Close the tail of a robotic mower from below, and carry the two plastic blocks that fill its corners. In mm: x aft from the drive axle, y from the middle, z from the lawn.

Above are the handle's two tongues, underside z 88 and 4 thick, with holes at x 68 and 98, y ±98. Over them the chassis has blind bosses for 4.8 mm thread-forming screws. Ribs of the handle reach down to z 74 at y ±86 and ±110. A trailing wheel in a fork 49 wide passes through from x 89 to 161; its axle's ends, below z 57, reach y ±36. The corner blocks stand at z 61 and have screw holes at x 152, y ±106 and x 159, y ±138. Shell screws at x 92, y ±150 need a driver from below. The drive wheels start at y ±167.

A corner may scrape with 30 N. Mud, stones, sun. 3,000 a year.

A wide, thin plate with tall posts is a moulding, and PP-GF30 is stiff enough at low cost and doesn't mind mud.

The plate is a shallow tray: floor 3 thick from z 58 to 61, with a rim 7 high. A scrape of 30 N, 70 behind the rear posts, makes 2.1 N m. At the top of the rim that is roughly 25 MPa, of about 80.

Four posts, 20 across at the foot, rise to the tongues and pass between the handle's ribs. They are hollow from below and end in a 3 mm roof. The screw heads sit up there, so a 19 mm screw still bites 12 into the chassis; from the floor it wouldn't reach.

A slot 58 wide runs to x 166 and clears the fork by about 4 on each side. Holes of 15 let the driver through to the shell's screws. Under each rear corner an 8 mm skid meets the ground before the floor does.

CAD program (FreeCAD, mm):

```python
"""Rear guard."""

import math
import FreeCAD as App
import Part
from FreeCAD import Vector

SIDES = (-1, 1)
DRAFT = 1.0
WALL = 3.0
MOUNTS = [(-235, 150), (92, 150)]  # rubber mounts: x, y
HANDLE_SCREWS, TONGUE_T = [(68, 98), (98, 98)], 4
GUARD = [(56, -161, 8), (135, -166), (169, -166, 8), (171, -128, 120), (197, -38, 250), (197, 38, 250), (171, 128, 120), (169, 166, 8), (135, 166), (56, 161, 8)]
GUARD_Z, GUARD_RIM, GUARD_SLOT, GUARD_PEG = 58, 7, (166, 29), (150, 167, 50)
CORNER_SCREWS = [(152, 106), (159, 138)]
FLOOR_Z = 92  # underside of the drive bay


def tan(degrees):
    return math.tan(math.radians(degrees))


def both(points):
    """Each point on the left and on the right."""
    return [(x, s * y) for x, y in points for s in SIDES]


def rect(x0, x1, y0, y1, r=0):
    return [(x0, y0, r), (x1, y0, r), (x1, y1, r), (x0, y1, r)]


def outline(corners, z, grow=0.0):
    """The wire at height z through counterclockwise corners (x, y) or (x, y, radius), with its sides moved out by grow."""
    points, turns = [Vector(c[0], c[1], z) for c in corners], []
    for i, p in enumerate(points):
        come = (p - points[i - 1]).normalize()
        go = (points[(i + 1) % len(points)] - p).normalize()
        cosine = come.dot(go)
        out = Vector(come.y + go.y, -come.x - go.x, 0) * (1 / (1 + cosine))
        way, r = math.copysign(1, come.cross(go).z), corners[i][2] if len(corners[i]) > 2 else 0
        p = p + out * grow
        if r:
            r += way * grow
        back = r * math.sqrt((1 - cosine) / (1 + cosine))
        middle = p + out * (way * r * (1 - out.Length) / out.Length)
        turns.append((p - come * back, middle, p + go * back, r))
    edges = []
    for i, (a, middle, b, r) in enumerate(turns):
        edges.append(Part.LineSegment(turns[i - 1][2], a).toShape())
        if r:
            edges.append(Part.Arc(a, middle, b).toShape())
    return Part.Wire(edges)


def slab(corners, z0, z1, draft, grow=0.0):
    """A prism along z that narrows by its draft from z0 toward z1."""
    narrow = abs(z1 - z0) * tan(draft)
    return Part.makeLoft([outline(corners, z0, grow), outline(corners, z1, grow - narrow)], True, True)


def post(x, y, d, z0, z1, draft=0.0):
    """A round post or core pin, d across at z0, that narrows by its draft toward z1."""
    base, high = Vector(x, y, z0), z1 - z0
    if draft:
        return Part.makeCone(d / 2, d / 2 - high * tan(draft), high, base)
    return Part.makeCylinder(d / 2, high, base)


def pair(solid):
    """The right-hand solid and its mirror image."""
    return [solid, solid.mirror(Vector(0, 0, 0), Vector(0, 1, 0))]


top, seat = GUARD_Z + WALL, FLOOR_Z - TONGUE_T
guard = slab(GUARD, GUARD_Z, GUARD_Z + GUARD_RIM, 2)
guard = guard.cut(slab(GUARD, GUARD_Z + GUARD_RIM + 1, top, 2, -2.8))

# Posts up to the handle's tongues
for x, y in both(HANDLE_SCREWS):
    guard = guard.fuse(post(x, y, 20, top - 1, seat, 2)).removeSplitter()
    guard = guard.cut(post(x, y, 14.2, GUARD_Z - 1, seat - WALL, 2))
    guard = guard.cut(post(x, y, 5.4, top, seat + 1))
guard = guard.cut(slab(rect(30, GUARD_SLOT[0], -GUARD_SLOT[1], GUARD_SLOT[1], 8), top + 10, GUARD_Z - 1, DRAFT))

# A skid under each corner
x0, x1, z = GUARD_PEG
half = GUARD[-2][1]
skid = slab([(x0, half - 4.2), (x1 - 3.2, half - 4.2, 1), (x1 - 3.2, half - 22), (x1, half - 22), (x1, half - 1, 4), (x0, half - 1)], GUARD_Z, z, 2)
guard = guard.multiFuse(pair(skid)).removeSplitter()
for x, y in both(CORNER_SCREWS):
    guard = guard.cut(post(x, y, 4, GUARD_Z - 1, top + 1))
for x, y in both(MOUNTS[1:]):
    guard = guard.cut(post(x, y, 15, GUARD_Z - 1, top + 1))  # for the driver

result = guard.removeSplitter()
Part.show(result)
```
